A painted aluminium tube, the leg of an indoor measuring machine, has a service window 46 mm wide and 20 mm high with 4 mm corners. Fitters use it at set-up and perhaps once a year afterwards. Please design its lid.

Taking the window's centre as datum, the tube has M4 threads 28 mm to the left and right. The wall is 3 mm thick. To one side the tube's flat face ends 33 mm from the datum, where its corner radius begins. The lid carries no load beyond a knock from a hand or a part, and it is in plain view. Lock washers of 7 mm diameter go under the screw heads. 200 a year.

A flat plate outside the window is all this needs. I make it 66 mm wide: half of that is 33 mm, exactly where the tube's flat ends, so the lid lies flat to its edge. It also leaves 1.5 mm of plate beyond each 7 mm washer.

At 24 mm high it covers the window by 2 mm above and below. The screws do their work at the ends, where the overlap is 10 mm. Two 4.5 mm holes at 28 mm match the threads, and the washers stay clear of the window's edge, so they press on metal that is backed by the tube.

The sheet is 5052 aluminium, 2 mm thick, stiff enough over a 46 mm opening. It is laser cut with 4 mm corners and powder coated to suit the painted leg. There are no bends and no tooling.

CAD program (build123d, mm):

```python
"""Leg hatch."""

import math
from functools import cache
from build123d import *

UP = Vector(0, 0, 1)


def frame(origin, z, x=None):
    return Location(Plane(origin, x_dir=x, z_dir=z))


def seats(way, points):
    """Screw seats: each lies in the joint face, with its z toward the screw's head."""
    return [frame(point, way) for point in points]


CLEARANCE = {3: 3.4, 4: 4.5, 5: 5.5, 6: 6.6, 8: 9.0}
SHEET = 2
HATCH = (66, 24)
WINDOW_R = 4
HATCH_SEATS = seats(UP, [(s * 28, 0, 0) for s in (1, -1)])


def prism(sketch, plane, start, end, taper=0.0, mode=Mode.ADD):
    """Extrudes a sketch from start to end along the plane's normal."""
    way = plane.z_dir * math.copysign(1, end - start)
    extrude(plane.offset(start) * sketch, amount=abs(end - start), dir=way, taper=taper, mode=mode)


def revolved(profile):
    return Solid.revolve(Face(Wire.make_polygon([(r, 0, z) for r, z in profile])), 360, Axis.Z)


def turned(profile, spots=(Location(),), mode=Mode.ADD):
    """Revolves a profile of (radius, z) about each spot's z."""
    add([spot * revolved(profile) for spot in spots], mode=mode)


def barrel(d, z0, z1, spots=(Location(),), mode=Mode.ADD):
    turned([(0, z0), (d / 2, z0), (d / 2, z1), (0, z1)], spots, mode)


def rounded(width, height, radius, at=(0, 0)):
    with BuildSketch(mode=Mode.PRIVATE) as sketch:
        with Locations(at):
            if radius < min(width, height) / 2:
                RectangleRounded(width, height, radius)
            else:
                SlotOverall(max(width, height), min(width, height), rotation=90 * (height > width))
    return sketch.sketch


def hole(spots, d, z0, z1):
    barrel(d, z0, z1, spots, Mode.SUBTRACT)


def clear(spots, m, grip):
    """Clearance holes through what the screws clamp."""
    hole(spots, CLEARANCE[m], 0, grip)


@cache
def make_leg_hatch():
    with BuildPart() as part:
        prism(rounded(*HATCH, WINDOW_R), Plane.XY, 0, SHEET)
        clear(HATCH_SEATS, 4, SHEET)
    return part.part


result = make_leg_hatch()
```
